A suction cup collects wire clippings beside the moving head of a bench robot. It needs a hanger on the head's left side; 200 a year.

Origin: the head cover's left face, at its lower edge, on the line of the fixing screws. x points away from the head, y forward, z up. The cover is thin sheet, but behind it lies the edge of a solid plate with M3 threads at y = 0, z = 178 and 203.

The cup's lid hangs from you: its top is flat at z = 241, with M4 inserts at x = 34.5 and 55.5, y = 40.8. The lid is up to 77 mm across, centred between them, so it comes within 6.5 mm of the cover. Stay below z = 250.

Cup and clippings weigh up to 0.6 kg and ride at 5 m/s². The operator unscrews the bowl by hand, with about 1 N m.

The screws are in a vertical face and the lid hangs from a horizontal one, so a single bend joins them. I use 3.04 mm mild steel sheet, laser cut, bent and zinc plated.

The vertical leg fits the 6.5 mm between cover and lid with 3.5 mm to spare. The arm lies on the lid at z = 241 and narrows towards the two M4 holes, with its top at z = 244. Weight is no problem: 6 N at 45 mm on the 50 mm wide bend gives 270 / 77 = 3.5 MPa.

Unscrewing the bowl is the harder case, because both M3 screws lie on one vertical line. The leg is therefore 50 mm wide and flat on the cover. Turned one way, it bears on its far edge, 45 mm from the screws. Turned the other way, it pries over the near edge, only 5 mm away: 1000 / 5 = 200 N, or 100 N a screw. The screws pass through the thin cover into the solid plate, which takes that pull.

The model, in CadQuery:

```python
"""Cup bracket."""

import cadquery as cq

GAUGE_11 = 3.04
PLATE_10 = 9.53
CLEARANCE = {3: 3.4, 4: 4.5}
HEAD_MIDDLE = 14
HEAD_HALF = 42
BACK_Y = 66
CUP_SCREWS_Z = (178, 203)
CUP_AT = (-73, 30)
CUP_TOP = 241
CUP_HOLES = 10.5


def shelf(t, reach, drop, y):
    """A bent angle: one leg hangs on a wall at x = 0, the other stands out with its top at z = 0."""
    return (
        cq.Workplane("XZ", origin=(0, y[0], 0))
        .polyline([(0, 0), (reach, 0), (reach, -t), (t, -t), (t, -drop), (0, -drop)])
        .close()
        .extrude(-(y[1] - y[0]))
        .edges("|Y and <X and >Z")
        .fillet(2 * t)
        .edges(cq.selectors.NearestToPointSelector((t, (y[0] + y[1]) / 2, -t)))
        .fillet(t)
    )


def make_cup_bracket():
    """Drawn from the cover's left face, with x toward the cup and y to the front; z = 0 is the arm's top, 244.04 above the cover's lower edge."""
    reach, ahead, top = HEAD_MIDDLE - HEAD_HALF - CUP_AT[0], BACK_Y + PLATE_10 / 2 - CUP_AT[1], CUP_TOP + GAUGE_11
    arm = (
        cq.Workplane("XY")
        .polyline([(10, -5), (20, -5), (reach + 20, ahead - 12), (reach + 20, ahead + 10), (reach - 22, ahead + 10), (14, 45), (10, 45)])
        .close()
        .extrude(-GAUGE_11)
        .edges("|Z and (>X or >Y)")
        .fillet(4)
    )
    cup_holes = (
        cq.Workplane("XY")
        .pushPoints([(reach - CUP_HOLES, ahead), (reach + CUP_HOLES, ahead)])
        .circle(CLEARANCE[4] / 2)
        .extrude(-GAUGE_11)
    )
    wall_holes = (
        cq.Workplane("YZ")
        .pushPoints([(0, z - top) for z in CUP_SCREWS_Z])
        .circle(CLEARANCE[3] / 2)
        .extrude(GAUGE_11)
    )
    return (
        shelf(GAUGE_11, 10, top - CUP_SCREWS_Z[0] + 8, (-5, 45))
        .union(arm)
        .cut(cup_holes)
        .cut(wall_holes)
    )


result = make_cup_bracket()
```
